Seven leads pass through a robot's turning axis and are held at either end by a round clamp, 89 mm in bore and 30 mm wide. This part fills the clamp and grips each lead, so that all twisting happens between the clamps.

Lead sizes and places, in mm from the clamp's axis:
- one bundle of 42 at (−19, 0)
- three of 20 at (30, 0), (19, 23) and (19, −23)
- three of 8 at (11, 0), (−2, 33) and (−2, −33)

Further needs:
- Leads come with their plugs on, which are larger than the leads.
- No lead may slip or chafe; oil mist and water are present.
- Two clamps a robot, 400 robots a year. Several parts may share one clamp.

Rubber grips a lead without cutting it, and NBR stands oil. The part is a flat disc cut from 10 mm sheet, three to a clamp, which fills the 30 mm width. That makes 2,400 a year from plain sheet: a water jet follows the outline and no mould is needed. A laser would char the edges that grip the leads, and nitrile rubber gives off toxic fumes as it burns.

The disc is 92 mm across for an 89 mm bore. Closing the clamp squeezes it, and the holes, cut to the leads' own sizes, tighten on them. At least 5 mm of rubber stays between neighbouring holes and 6 mm outside them.

The plugs would not pass through the holes, so a 0.6 mm slit runs from every hole outward to the rim. The disc opens there and closes round the lead. The small lead at (11, 0) goes in by way of the 20 mm hole outside it.

CAD program (OpenSCAD, mm):

```openscad
// Harness grommet. Three in each harness clamp, which squeezes them onto the leads.

$fn = 192;

RUBBER_T = 10;
POWER_D = 20;
ENCODER_D = 8;
BUNDLE_D = 42;
SLIT = 0.6;
HARNESS_CLAMP_D = 89;  // DIN 3015-1

// across the harness: to J1, J3 and J2
BUNDLE_LANE = [-19, 0];
POWER_LANES = [[30, 0], [19, -23], [19, 23]];
ENCODER_LANES = [[11, 0], [-2, -33], [-2, 33]];

module outline() {
    circle(d = HARNESS_CLAMP_D + 3);
}

module holes(d, lanes) {
    for (lane = lanes)
        translate(lane)
            rotate(atan2(lane[1], lane[0])) {
                circle(d = d);
                translate([0, -SLIT / 2])
                    square([60, SLIT]);
            }
}

module rubber() {
    linear_extrude(height = RUBBER_T)
        difference() {
            outline();
            holes(BUNDLE_D, [BUNDLE_LANE]);
            holes(POWER_D, POWER_LANES);
            holes(ENCODER_D, ENCODER_LANES);
        }
}

rubber();
```
